The driven wheels of a shop robot need a tread that grips polished floors without marking them, 400 a year. It goes on an aluminium rim, 138 mm in diameter and 40 mm wide, whose axle runs 75 mm above the floor. Measured from the rim's inner side, there are grooves 3 mm wide and 2.5 mm deep at 4 and 33 mm, and twelve flutes, 2 mm deep and cut to a 12 mm diameter, run from 18 mm to the outer side. The wheel carries 195 N and turns on the spot under load; the drive can apply 12 N m.

Turning on the spot scrubs the tread sideways, and the drive tries to spin it on the rim. A stretched-on ring could creep under both. I mould thermoplastic polyurethane straight onto the primed rim instead: it fills grooves and flutes and locks both ways. At 68 mm radius, 12 N m makes 176 N, or about 15 N for each of twelve flutes.

The axle height sets the outside at 150 mm, so the tread is 6 mm thick, and 8.5 mm in the grooves. The mould locates the hub by its bore, so the tread runs true to the axle.

Both outer edges have a 4 mm radius. This leaves 32 mm of flat tread and no sharp edge to tear when the wheel scrubs round or meets a floor joint.

The part in build123d (millimetres):

```python
"""Tyre. Z runs outward along the axle; the rim's inner side lies at z = 55, its outer side at z = 95."""

from build123d import *

WHEEL_D = 150
WHEEL_W = 40
TREAD = 6
TRACK = 440
ARM_X = 145
WHEEL_OUT = (TRACK + WHEEL_W) / 2 - ARM_X
RIM_D, GROOVE_D, RIM_GROOVE, RIM_GROOVES = WHEEL_D - 2 * TREAD, 133, 3, (WHEEL_OUT - WHEEL_W + 4, WHEEL_OUT - 7)  # the grooves' root, width and inner edges
FLUTES, FLUTE_D, FLUTE_DEEP, FLUTE_LONG = 12, 12, 2, 22
CUT = Mode.SUBTRACT


def rod(d, z0, z1, at=((0, 0),), mode=Mode.ADD):
    """Cylinders from z0 to z1 along the Z of each place."""
    with Locations(*at), Locations((0, 0, (z0 + z1) / 2)):
        Cylinder(d / 2, abs(z1 - z0), mode=mode)


def bore(d, z0, z1, at=((0, 0),)):
    rod(d, z0, z1, at, CUT)


def rim_flutes():
    return [Rot(0, 0, 360 * k / FLUTES) * Pos(RIM_D / 2 - FLUTE_DEEP + FLUTE_D / 2, 0) for k in range(FLUTES)]


def wheel_rim():
    """What the tyre is moulded round: two grooves hold it sideways, and the flutes carry the torque."""
    with BuildPart() as p:
        rod(RIM_D, WHEEL_OUT - WHEEL_W, WHEEL_OUT)
        for z in RIM_GROOVES:
            bore(WHEEL_D, z, z + RIM_GROOVE)
            rod(GROOVE_D, z, z + RIM_GROOVE)
        bore(FLUTE_D, WHEEL_OUT - FLUTE_LONG, WHEEL_OUT, rim_flutes())
    return p.part


with BuildPart() as p:
    rod(WHEEL_D, WHEEL_OUT - WHEEL_W, WHEEL_OUT)
    fillet(p.edges().filter_by(GeomType.CIRCLE), 4)
    add(wheel_rim(), mode=CUT)

result = p.part
```
